- Closes the opening where three phase leads leave a motor's cast end shield, and keeps them off its edge.
- Datum: centre of the opening, on the shield's rear face.
- Opening: a round-ended slot, 16.25 x 7.65 mm at the rear face, narrowing by 3 degrees a side to 15.7 x 7.1 at 5 mm depth.
- Leads: three, 2.2 mm across. They already carry an 11.5 x 5.2 mm plug, which goes through the opening first.
- A brake with a round flange is later screwed onto the rear face. Its edge passes 1.7 mm below the centre, and the leads run rearward above it.
- Up to about 115 °C, with vibration.
- 3,000 pieces a year.

The plug is on the leads before the bush arrives, so the bush has to open. Each of its three 2.2 mm holes has a 1.4 mm slit up to the edge, and the soft material is clipped over one lead after another. Silicone bears the heat and stays elastic; it is pressed in a simple two-part mould.

The outline is 16.9 x 8.3 mm at the wide face and has the opening's own 3 degree taper. It is therefore squeezed about 0.3 mm on every side over its full 5 mm. The wide face lies flush, because the brake's flange covers the lower part of it and helps to keep it in.

The holes stand 1.3 mm above the centre. This puts the underside of each lead at least 1.9 mm above the brake's edge. At 3.8 mm pitch, 1.6 mm of silicone remains between them.

The part in build123d (millimetres):

```python
"""Lead bush."""

from build123d import *

SOFT_GRIP = 0.3
REAR_L = 50
REAR_FLOOR = 45
BUSH_AT, BUSH_L, BUSH_W, BUSH_SLIT = 26.7, 16, 7.4, 1.4  # the phase plug passes the opening, and the slit bush is clipped over its leads
PHASE_AT, PHASE_D, PHASE_PITCH = 28, 2.2, 3.8

with BuildPart() as bush:
    with BuildSketch():
        SlotOverall(BUSH_L + 0.3 + 2 * SOFT_GRIP, BUSH_W + 0.3 + 2 * SOFT_GRIP)
    extrude(amount=REAR_FLOOR - REAR_L, taper=3)
    with BuildSketch():
        with Locations((0, PHASE_AT - BUSH_AT)), GridLocations(PHASE_PITCH, 1, 3, 1):
            Circle(PHASE_D / 2)
            Rectangle(BUSH_SLIT, BUSH_W, align=(Align.CENTER, Align.MIN))
    extrude(amount=REAR_FLOOR - REAR_L, mode=Mode.SUBTRACT)

result = bush.part
```
